The last joint of a desktop robot arm turns the tool, and this cup is its moving half. Heights are from its mouth, which runs 0.5 mm above a fixed Ø70 plate.

- To 7.3: a bearing's outer ring, Ø58 × 7, held tight.
- 7.3 to 16.6: gear discs roll in 33 round teeth, Ø3 on Ø57, which this cup provides.
- 18.6 to 20.1: a wave spring, Ø46 inside and Ø51.6 outside, pushing with 100 N.
- 20.1 to 27.1: a second outer ring, Ø52 × 7, which the spring must be able to move.
- A fixed hub, Ø40, passes the middle from above.
- At 29.5: the Ø70 tool flange, with a Ø51.7 spigot and four M3 screws on Ø62, first at 22.5°.
- 6.5 to 11.5 below the mouth: an index groove, 1 wide, at 270° in the fixed Ø70 barrel under the plate. There is no home switch: after power-up the user sets the cup to the middle of its travel by this groove, to within 5°.

Stall torque is 5.5 N m. The joint is greased and not sealed. Make it for 100 arms a year.

Everything here is round about one axis, and both bearings and the teeth must share it. One PLA print does that, Ø70 × 29.5, printed mouth up so that the lower seat and the teeth open upward.

The lower ring has to stay put, so its seat carries nine crush ribs, 0.2 proud; a plain printed bore varies too much for a press fit. The upper ring has to slide, so its seat is Ø52.1, a tenth over the ring. Between teeth and upper seat stands a lip 2 mm thick with a Ø46 opening: it carries the spring, keeps the discs in and lets the Ø40 hub through. Printed mouth up, its spring face hangs 3 mm inward over the upper seat, so it needs support, which comes out through the flange end.

The teeth run into the ring with a 0.5 blend, and have a lead-in at the mouth side so that the discs find their way. For the flange there are four blind holes, Ø4 × 6.5, for brass inserts. They leave 2.9 mm of plastic to the bearing seat and 2 mm to the outside. The flange's spigot centres in the same bore as the bearing. An index groove, 1 wide, 0.5 deep and 5 long, runs up from the mouth at 270°, in line with the barrel's at the middle of the travel.

The model, in CadQuery:

```python
"""Tool cup."""

import math
import cadquery as cq

BARREL_D = 70  # every column, cup and barrel
LEAD_IN = 0.4
RIBS, RIB_D, RIB_H = 9, 1.6, 0.2  # crush ribs take up the printer's scatter in the pressed seats that carry a link
TICK = (1, 0.5, 5)  # index grooves, in line when a joint stands at the middle of its travel: width, depth, length
INSERT_D = 4
INSERT_L = 5
RIM_PCD = 62
TEETH = 33  # the discs are kept from turning and the cup turns, so this is the ratio; the discs have one lobe less
TOOTH_PCD = 57
TOOTH_D = 3
TOOTH_BLEND = 0.5
DISC_T = 4
DISC_GAP = 0.35
COLLAR_T = 0.6
LOWER_BEARING, UPPER_BEARING = (45, 58, 7), (40, 52, 7)  # 6809 and 6808: bore, outside, width
JOINT_GAP = 0.5
FOOT_T = 0.8
LIP_T = 2
LIP_D = 46
UPPER_PLAY = 0.1
TEETH_Z = FOOT_T + LOWER_BEARING[2]  # from here to COVER_Z, heights are from the plate's face, JOINT_GAP below the mouth
DISC_Z = (TEETH_Z + DISC_GAP, TEETH_Z + DISC_GAP + DISC_T + COLLAR_T)
COVER_Z = DISC_Z[1] + DISC_T + DISC_GAP
TOOL_CUP_H = 29.5
MIDDLE = [0, 0, 180, 270, 180, 0]  # each cup's angle on its plate at the middle of its travel, which is the park pose
FIXED_TICK = [60, 270, 270, 0, 270, 270]  # where each joint's index groove lies, round its plate
CUP_TICK = [angle - middle for angle, middle in zip(FIXED_TICK, MIDDLE)]
R = BARREL_D / 2


def polar(radius, angle):
    return radius * math.cos(math.radians(angle)), radius * math.sin(math.radians(angle))


TOOL_RIM_AT = [polar(RIM_PCD / 2, 22.5 + 90 * k) for k in range(4)]


def turned(*outline):
    """A body of revolution about z, from (radius, height) corners."""
    return cq.Workplane("XZ").polyline(outline).close().revolve(360, (0, 0), (0, 1))


def crush_ribs(d, low, high):
    """Ribs that stand proud of a bore of that diameter, and taper off at both ends."""
    r = RIB_D / 2
    rib = turned((0, low + 0.5), (r / 2, low + 0.5), (r, low + 1.5), (r, high - 1.5), (r / 2, high - 0.5), (0, high - 0.5)).val()
    return cq.Workplane("XY").polarArray(d / 2 + r - RIB_H, 0, 360, RIBS).eachpoint(lambda loc: rib.moved(loc), True)


def tick(angle):
    """An index groove in a barrel's side, up from z = 0."""
    width, depth, length = TICK
    return (
        cq.Workplane("XY")
        .box(2 * depth, width, length)
        .translate((R, 0, length / 2))
        .rotate((0, 0, 0), (0, 0, 1), angle)
    )


def reducer_room(top):
    """Inside of a cup, from its mouth up: lower bearing seat, ring teeth with a lead-in, then a lip and the upper bearing's seat."""
    seat, tips, teeth, step = LOWER_BEARING[1] / 2, (TOOTH_PCD - TOOTH_D) / 2, TEETH_Z - JOINT_GAP, COVER_Z - JOINT_GAP
    upper = (UPPER_BEARING[1] + UPPER_PLAY) / 2
    ring = (
        cq.Sketch()
        .circle(TOOTH_PCD / 2)
        .parray(TOOTH_PCD / 2, 0, 360, TEETH)
        .circle(TOOTH_D / 2, mode="s")
        .reset()
        .vertices()
        .fillet(TOOTH_BLEND)
        .reset()
    )
    return (
        turned((0, 0), (seat + LEAD_IN, 0), (seat, LEAD_IN), (seat, teeth), (0, teeth))
        .cut(crush_ribs(LOWER_BEARING[1], 0, teeth))
        .union(cq.Workplane("XY", origin=(0, 0, teeth)).placeSketch(ring).extrude(step - teeth))
        .union(turned((0, teeth), (tips + LEAD_IN, teeth), (tips - LEAD_IN, teeth + 2 * LEAD_IN), (0, teeth + 2 * LEAD_IN)))
        .union(turned((0, step), (LIP_D / 2, step), (LIP_D / 2, step + LIP_T), (upper, step + LIP_T), (upper, top - LEAD_IN), (upper + LEAD_IN, top), (0, top)))
    )


cup = (
    cq.Workplane("XY")
    .circle(R)
    .extrude(TOOL_CUP_H)
    .cut(reducer_room(TOOL_CUP_H))
    .cut(tick(CUP_TICK[5]))
    .faces(">Z")
    .workplane(origin=(0, 0, TOOL_CUP_H))
    .pushPoints(TOOL_RIM_AT)
    .cskHole(INSERT_D, INSERT_D + 0.6, 90, depth=INSERT_L + 1.5)
)

result = cup
```
